Design the fixed base of a laser engraver's XY gantry. Datum: cabinet floor, centreline and the base's front face; x right, y back, z up, in mm.

- Rod end plates bolt to the outer faces at y 0 and 368: M4 at x ±172, z 25 and 51; 4 mm dowels at z 13 and 63. The rods must lie parallel.
- Bed on top at z 77: M4 at x ±164, y 106 and 250. Its eight 4.5 mm holes go on through the base: x ±164, y 81, 131 and 156; x ±153, y 62.
- Right face, x 186: NEMA 17 motor, shaft at y 28, z 51. Left face, x −186: 9 mm shaft bush, same axis.
- Belt idlers, both sides: M5 axles at y 350, z 51, adjustable by 6.
- Home sensor, left: M3 at y 334.5, z 44 and 68.
- A clamp hangs from the bed within x ±126, y 116 to 287. Its 252 wide jaw must stop at y 205.
- Earth stud, on bare metal: M4 on the rear wall's outer face, x −133, z 32.
- Floor screws: M4 at x ±150, y −11 and 379.

Loads: 30 N work, 20 N gantry, 10 N belt pull. 1,500 yearly.

Rods, motor, idlers and bed all need one reference, so I make them share one piece: a bridge of 2 mm DC01 steel, laser cut, folded and powder coated, with the rear wall's outer face masked round the earth stud. The front and rear walls carry the rod plates and end in 18 mm feet that turn outward to the floor screws. Side walls 50 mm deep stiffen the deck and take motor, bush, idlers and sensor.

Bends scatter too much for parallel rods. The eight dowel holes and the bush's hole are therefore reamed in one jig after folding, and the screws only clamp.

The deck has an opening of 264 x 218 mm for the clamp. A tab at each side reaches 10 mm into it, with its rear edge at y 205. The jaw overlaps each tab by 4 mm and stops there, so no separate stop is needed. Slots 5.5 mm high guide the idler axles over their 6 mm.

CAD program (CadQuery, mm):

```python
"""Frame. The brief's datum lies at x 273, y 22, z 13 here."""

import cadquery as cq

BASE = 12
T, THICK = 1, 2  # steel sheet of the panels and of the frame
FLOOR = BASE + T
CLINCH_M3, CLINCH_M4, STUD_HOLE = 4.2, 5.4, 4  # holes for self-clinching parts
MID = 273
DECK_Z, DECK_HALF, DECK_Y = 90, 186, (22, 390)
FRAME_SCREWS = [(MID + i * 150, y) for i in (-1, 1) for y in (DECK_Y[0] - 11, DECK_Y[1] + 11)]
ROD_HALF = 203
ROD_Z = 111
ROD_PLATE_HOLES, DOWELS, DOWEL_D = [(31, -47), (31, -73)], [(31, -35), (31, -85)], 4  # inboard of the rod and below it
SLEEVES = (50, 20)
BLOCK = (35, 57, 30)
BLOCK_Y = 278.5
HANGER_LENGTH = 36
SHAFT_Y, SHAFT_Z, IDLER_Y = 50, 64, 372
TAKE_UP = 3
BELT_R = 6.1
MOTOR_PITCH = 31
SENSOR_PITCH, HOME = 24, 3  # a sensor trips so far before the stop
Y_RANGE = (DECK_Y[0] + SLEEVES[0] - BLOCK_Y + BLOCK[1] / 2, DECK_Y[1] - SLEEVES[1] - BLOCK_Y - BLOCK[1] / 2)
Y_SENSOR = (BLOCK_Y + Y_RANGE[1] + HANGER_LENGTH / 2 - HOME, SHAFT_Z + BELT_R - THICK / 2)
OPENING_Y = (158, 289)
BED_SCREWS = [(MID + i * 164, y) for i in (-1, 1) for y in (128, 272)]
BED_HOLES = [(MID + i * u, y) for i in (-1, 1) for u, y in ((164, 103), (164, 153), (164, 178), (153, 84))]
BAR_HALF = 126
JAW_TRAVEL = 60

FRAME_STUD = (140, 45)  # x and z on the rear wall

(front, rear), foot = DECK_Y, FLOOR + THICK
left, right = MID - DECK_HALF, MID + DECK_HALF


def bends(*heights):
    """Picks the edges at these heights where the sheet bends."""
    return lambda e: front - 1 < e.Center().y < rear + 1 and round(e.Center().z) in heights


# deck, front and rear wall and feet, folded from one sheet; the inside radius is one thickness
frame = (
    cq.Workplane("YZ", origin=(left + 2 * THICK, 0, 0))
    .polyline([
        (rear + 18, foot), (rear, foot), (rear, DECK_Z), (front, DECK_Z), (front, foot), (front - 18, foot),
        (front - 18, FLOOR), (front + THICK, FLOOR), (front + THICK, DECK_Z - THICK),
        (rear - THICK, DECK_Z - THICK), (rear - THICK, FLOOR), (rear + 18, FLOOR),
    ])
    .close()
    .extrude(2 * (DECK_HALF - 2 * THICK))
    .edges("|X").filter(bends(FLOOR, DECK_Z)).fillet(2 * THICK)
    .edges("|X").filter(bends(foot, DECK_Z - THICK)).fillet(THICK)
)

# side flanges
ends = 4.5
middle = (front + rear) / 2
flange = (
    cq.Workplane("XZ", origin=(0, rear - ends, 0))
    .polyline([
        (left + 6, DECK_Z), (left, DECK_Z), (left, DECK_Z - 50),
        (left + THICK, DECK_Z - 50), (left + THICK, DECK_Z - THICK), (left + 6, DECK_Z - THICK),
    ])
    .close()
    .extrude(rear - front - 2 * ends)
    .edges(cq.selectors.NearestToPointSelector((left, middle, DECK_Z))).fillet(2 * THICK)
    .edges(cq.selectors.NearestToPointSelector((left + THICK, middle, DECK_Z - THICK))).fillet(THICK)
)
frame = frame.union(flange).union(flange.mirror("YZ", (MID, 0, 0)))

# opening in the deck
opening = (
    cq.Workplane("XY", origin=(MID, 201, DECK_Z))
    .rect(2 * BAR_HALF + 12, 218)
    .extrude(-THICK)
    .edges("|Z").fillet(4)
)
stops = (  # stops for the jaw
    cq.Workplane("XY", origin=(MID, OPENING_Y[1] - THICK - JAW_TRAVEL - 10, DECK_Z))
    .rarray(2 * BAR_HALF + 16, 1, 2, 1)
    .rect(24, 20)
    .extrude(-THICK)
)
frame = frame.cut(opening.cut(stops))

# holes and slots in the deck
frame = (
    frame.copyWorkplane(cq.Workplane("XY", origin=(0, 0, DECK_Z)))
    .pushPoints(BED_SCREWS).circle(CLINCH_M4 / 2)
    .pushPoints(BED_HOLES).circle(5 / 2)
    .pushPoints([(MID, 378)]).slot2D(320, 2.5)
    .pushPoints([(MID - 160, 364), (MID + 160, 364)]).slot2D(16, 2.5, 90)
    .cutBlind(-THICK)
)

# right flange, NEMA 17: the pilot and four M3 screws
frame = (
    frame.copyWorkplane(cq.Workplane("YZ", origin=(right, 0, 0)))
    .center(SHAFT_Y, SHAFT_Z)
    .circle(22.4 / 2)
    .rarray(MOTOR_PITCH, MOTOR_PITCH, 2, 2).circle(3.4 / 2)
    .pushPoints([(IDLER_Y - SHAFT_Y, 0)]).slot2D(2 * TAKE_UP + 5.5, 5.5)  # guides the idler's axle
    .cutBlind(-THICK)
)

# left flange
frame = (
    frame.copyWorkplane(cq.Workplane("YZ", origin=(left, 0, 0)))
    .pushPoints([(SHAFT_Y, SHAFT_Z)]).circle(9 / 2)
    .pushPoints([(IDLER_Y, SHAFT_Z)]).slot2D(2 * TAKE_UP + 5.5, 5.5)
    .pushPoints([(Y_SENSOR[0], Y_SENSOR[1] + i * SENSOR_PITCH / 2) for i in (-1, 1)]).circle(CLINCH_M3 / 2)
    .cutBlind(THICK)
)

# feet
frame = (
    frame.copyWorkplane(cq.Workplane("XY", origin=(0, 0, FLOOR)))
    .pushPoints(FRAME_SCREWS).circle(CLINCH_M4 / 2)
    .cutBlind(THICK)
)

# front and rear wall
frame = (
    frame.copyWorkplane(cq.Workplane("XZ", origin=(0, rear, 0)))
    .pushPoints([(MID + i * (ROD_HALF - u), ROD_Z + v) for i in (-1, 1) for u, v in ROD_PLATE_HOLES])
    .circle(CLINCH_M4 / 2)
    .pushPoints([(MID + i * (ROD_HALF - u), ROD_Z + v) for i in (-1, 1) for u, v in DOWELS])
    .circle((DOWEL_D + 0.02) / 2)  # reamed in one jig after folding, so that the rods lie parallel
    .cutBlind(rear - front)
)
frame = (
    frame.copyWorkplane(cq.Workplane("XZ", origin=(0, rear, 0)))
    .pushPoints([FRAME_STUD]).circle(STUD_HOLE / 2)
    .cutBlind(THICK)
)

result = frame
```
